Under each of a drone's two legs lies a ground runner. Measure from the point where leg and runner meet. There a printed T-piece grips the runner in a bonded bore of 18.2 mm, from 22 mm ahead to 22 mm behind. Each end gets a rubber cap, pushed on 12 mm deep, whose bore is 17.5 mm and stretches to fit.

The drone carries a long lance in front, so the runner has to support it at least 150 mm ahead and 110 mm behind. Design for a 3 g landing on one end: 160 N upward. It stands on wet concrete, gravel and detergent puddles. Light weight counts. 100 pieces a year.

Both neighbours ask for a plain round of 18 mm, so a length of 6061-T6 tube, sawn and painted, is enough. It reaches 166 mm ahead and 126 behind, a little past the support that is asked for.

The front end decides the wall. Its lever to the T-piece's edge is 166 - 22 = 144 mm, so 160 N bends the tube with 23 N·m. A 1 mm wall has a section modulus of 215 mm³ and sees 107 MPa, under half of the yield stress. A 0.5 mm wall would see 197 MPa, too near it for gravel and dents. At 1 mm the piece weighs about 42 g.

There are no holes. The bond and the caps hold without them, and nothing weakens the tube beside the T-piece, where it bends most.

The model, in CadQuery:

```python
"""Skid."""

import cadquery as cq

SKID_D = 18
SKID_WALL = 1
SKID_Y = (-166, 126)


def tube(d, wall, start, end):
    return (
        cq.Workplane("XY", origin=(0, 0, start))
        .circle(d / 2)
        .circle(d / 2 - wall)
        .extrude(end - start)
    )


result = tube(SKID_D, SKID_WALL, *SKID_Y)
```
